A 175 g radial blower, 94 mm across and 33 mm thick, stands upright in the damp base of a mist maker and needs a holder, 500 a year. Take as datum the tops of two moulded bosses for 3.5 mm screws, 50 mm apart, and the midpoint between them. The blower's flat back is a vertical plane 15 mm behind the bosses' line, with M4 screws arriving from behind at (−38, 25.3) and (38, 101.3), sideways and up. Its outlet flange projects 3 mm forward of that plane, with its underside at 110.5 mm, and a pool wall stands 10 mm in front of the plane from 14 mm upward.

The pool wall leaves 10 mm in front of the blower but opens up below 14 mm, so the foot has to run forward underneath it. That gives a plain angle with one bend, laser cut from 1.2 mm steel, tumbled and zinced against the damp.

The upright is 94 mm wide, as wide as the blower, and 110.3 mm high. It reaches 9 mm past the upper screw and stops just under the outlet flange. The gap is only 0.2 mm, so the 9 mm from the upper nut's hole to the top edge has to be held closely, which the laser does as it cuts both in the flat sheet. The M4 screws also leave the blower 0.25 mm of play each way in its 4.5 mm holes, more than the gap, so it has to be held up while they are tightened. The bend doesn't alter this gap, as the blower hangs on the upright and moves with it.

Press nuts in the upright take the blower's screws, because no spanner fits between it and the pool. The foot is 23 mm deep, with two 4 mm holes over the bosses. The blower weighs 1.7 N and hangs about 17 mm from the sheet, a moment of 0.03 N m, so stiffness is all that matters here.

The part in OpenSCAD (millimetres):

```openscad
// Blower bracket.
//
// x is forward, y to the left (the brief's sideways), z up; the brief's datum lies at (-62, 25, -121).

$fn = 96;

T_SKIN = 1.21;
BEND_R = 1.5;
CLINCH_M4 = 5.4;  // hole for a self-clinching nut
BOSS_SCREW = 3.5;
BASE_H = 135;
WALL = 3;
BOSS_H = 11;
BOSS_TOP = WALL - BASE_H + BOSS_H;
BASIN_Z = -5;
BLOWER_X = -77;
BLOWER_Y = 25;
BLOWER_SNOUT = [44, 50];
BLOWER_EAR = 38;
GASKET_GAP = 2.7;
BLOWER_Z = BASIN_Z - GASKET_GAP - BLOWER_SNOUT[1];
BRACKET_SCREWS = [[-62, 0], [-62, 50]];
SIDES = [1, -1];  // right, left, as the blower is seen from behind

BLOWER_EARS = [for (side = SIDES) [side * BLOWER_EAR, -side * BLOWER_EAR]];

half_w = BLOWER_EAR + 9;

function arc(centre, r, from, to, steps = $fn / 4) =
    [for (i = [0:steps]) centre + r * [cos(from + (to - from) * i / steps),
                                       sin(from + (to - from) * i / steps)]];

// An angle of bent sheet seen along its bend, with its sharp outer corner at the origin.
module bent_section(width, height, t, radius = BEND_R) {
    centre = [t + radius, t + radius];
    polygon(concat(
        [[0, height]],
        arc(centre, radius + t, 180, 270),
        [[width, 0], [width, t]],
        arc(centre, radius, 270, 180),
        [[t, height]]
    ));
}

// Holes through whatever lies within reach of each place.
module pierce(places, d, reach = 8) {
    for (place = places)
        translate(place)
            cylinder(d = d, h = 2 * reach, center = true);
}

module bracket() {
    difference() {
        translate([BLOWER_X, BLOWER_Y, BOSS_TOP])
            rotate([90, 0, 0])
                linear_extrude(height = 2 * half_w, center = true)
                    bent_section(BRACKET_SCREWS[0][0] + 8 - BLOWER_X,
                                 BLOWER_Z + half_w - BOSS_TOP, T_SKIN);
        translate([BLOWER_X, BLOWER_Y, BLOWER_Z])
            rotate([90, 0, -90])
                pierce([for (p = BLOWER_EARS) [p[0], p[1], 0]], CLINCH_M4);
        pierce([for (p = BRACKET_SCREWS) [p[0], p[1], BOSS_TOP]], BOSS_SCREW + 0.5);
    }
}

bracket();
```
